- The upright wall round a delivery robot's deck. It hides beams, wiring and loudspeakers, and staff and beds bump into it.
- The deck's lid is 1.5 mm steel, 447 x 493 mm, its corners cut at 45 degrees by 39 mm. Its upper face is 400 mm above the floor and should end flush with the wall.
- In the middle of the rear side the lid folds down by itself and closes 330 mm of the wall, with its outer face 248 mm behind the deck's centre.
- From below, a plate of 445 x 491 mm with the same cut corners closes the deck. Its underside is 281 mm above the floor, and it has to come off.
- A lidar looks out underneath: nothing may hang below 275 mm.
- Wiped daily; white. Quantity: 300 a year.

Eight obtuse corners and no loose joints to wipe: I fold the whole wall from one strip of 1.5 mm DC01, 120 mm high and about 1.46 m long. Separate panels would need a weld at every corner, each to be ground before painting.

The strip follows the lid's edge, 450 x 496 mm outside, with eight bends of 45 degrees at an inner radius of 1.5 mm. Its two ends turn on to the rear side and stop 330.4 mm apart, where the lid's own fold fits between them. That gap also lets the nearly closed ring off the press brake; the bends are made from the ends inward.

The wall runs from 280 to 400 mm above the floor. It covers the edge of the lower plate with 1 mm of play all round, so the plate still drops out. The skirt is welded to the lid, the seams are ground flush, and both are powder coated white together.

The part in CadQuery (millimetres):

```python
"""Deck skirt. Its lower edge lies at z = 0, which is 280 mm above the floor; the rear is +y."""

import math
import cadquery as cq

SHEET = 1.5
DECK_W, DECK_L, DECK_CHAMFER, DECK_BOTTOM, DECK_TOP = 450, 496, 40, 280, 400
DECK_FLANGE_W = 330


def octagon(inset):
    """The deck's outline, so far inside its skin."""
    x, y, c = DECK_W / 2 - inset, DECK_L / 2 - inset, DECK_CHAMFER - inset * (2 - math.sqrt(2))
    return [(x - c, y), (x, y - c), (x, c - y), (x - c, -y), (c - x, -y), (-x, c - y), (-x, y - c), (c - x, y)]


height = DECK_TOP - DECK_BOTTOM
inside = cq.Workplane("XY").polyline(octagon(SHEET)).close().extrude(height).edges("|Z").fillet(SHEET)
rear_gap = (
    cq.Workplane("XY", origin=(0, (DECK_L - SHEET) / 2, 0))
    .rect(DECK_FLANGE_W + 0.4, 2 * SHEET)
    .extrude(height)
)
skirt = (
    cq.Workplane("XY")
    .polyline(octagon(0))
    .close()
    .extrude(height)
    .edges("|Z")
    .fillet(2 * SHEET)
    .cut(inside)
    .cut(rear_gap)
)

result = skirt
```
